Two side frames of a motion platform's base stand with their inner faces 556 mm apart. We need the member that ties them together and carries the lifting drives. Two are used per product, so 800 a year.

Measured from either end, a vertical gearbox plate 5 mm thick is welded on at 94 mm. Through each plate the drive presses down, or pulls up, with at most 1,200 N. In steady running, about mid-stroke, it is some 300 N. One of the two members also has a roller bracket 40 mm wide welded under it, 38 mm from each end. The other also holds a level plate for a third gearbox. Brackets and plates need flat faces to sit on.

The member is welded between the frames. It works indoors under a cover, with loads that reverse all the time.

Flat seats for brackets and plates rule out round stock. I choose solid square S235 bar, 20 × 20, sawn square at 556 mm, welded in and powder-coated. It weighs 1.7 kg.

With both drives pressing at once, the bending moment between the plates is 1,200 N × 94 mm = 113 N m if the ends are taken as free to turn. The section modulus is 1,333 mm³, so the stress is 85 MPa against a yield of 235. The welded ends take part of that moment, so the real figure is lower.

That covers a single press, not a load that reverses. From full push to full pull the stress swings by twice as much, 169 MPa, and beside a welded-on plate mild steel stands a swing of only about 71 MPa two million times. The full swing is therefore good for about 150,000 reversals, and the everyday one at 300 N, 42 MPa, for about 9.5 million. This is why the bar is solid. A 20 × 20 tube with a 2 mm wall would weigh only 0.6 kg and stand a single press, but with a section modulus of about 725 mm³ its full swing would be 312 MPa, and it could crack beside the plates after some 24,000 full reversals.

The loads reverse, so I leave the bar undrilled: a hole in its top or bottom face would sit where the stress is highest. Being plain and symmetrical, the same piece serves in both places and cannot be fitted the wrong way round.

The part in build123d (millimetres):

```python
"""Cross bar."""

import math
from typing import NamedTuple
from build123d import *

UP = (0, 0, 1)
RIGHT = (1, 0, 0)


class Section(NamedTuple):
    """Stock as it is sawn: w across, h high."""
    kind: str
    w: float
    h: float
    wall: float = 0
    r: float = 0


SQUARE_20 = Section("rect", 20, 20)  # solid, as the drives' reversing loads could crack a tube beside the plates' welds
FRAME_IN = 278


def slope(angle, run, rise=UP):
    return tuple(Vector(run) * math.cos(math.radians(angle)) + Vector(rise) * math.sin(math.radians(angle)))


class Bar(NamedTuple):
    """A sawn length along x from 0. start and end lean its cuts toward +x at the top."""
    section: Section
    length: float
    start: float = 0
    end: float = 0
    bores: list = []


def drills(bores):
    def start(b):
        return Plane(Vector(b.at) - Vector(b.along) * 0.5, z_dir=b.along)

    return [*[Solid.make_cylinder(b.d / 2, b.depth + 1, start(b)) for b in bores],
            *[Solid.make_cone(b.sink / 2 + 0.5, b.sink / 2 - 1, 1.5, start(b)) for b in bores if b.sink]]


CROSS_BAR = Bar(SQUARE_20, 2 * FRAME_IN)
bar = CROSS_BAR

s = bar.section
with BuildPart() as piece:
    with BuildSketch(Plane.YZ.offset(-s.h)):
        if s.kind == "box":
            RectangleRounded(s.w, s.h, s.r)
            RectangleRounded(s.w - 2 * s.wall, s.h - 2 * s.wall, s.r - s.wall, mode=Mode.SUBTRACT)
        elif s.kind == "angle":
            Polygon((0, 0), (s.w, 0), (s.w, s.wall), (s.wall, s.wall), (s.wall, s.h), (0, s.h), align=None)
        else:
            Rectangle(s.w, s.h)
    extrude(amount=bar.length + 2 * s.h)
    split(bisect_by=Plane((0, 0, 0), z_dir=slope(-bar.start, RIGHT)), keep=Keep.TOP)
    split(bisect_by=Plane((bar.length, 0, 0), z_dir=slope(-bar.end, RIGHT)), keep=Keep.BOTTOM)
    if bar.bores:
        add(drills(bar.bores), mode=Mode.SUBTRACT)

result = piece.part
```
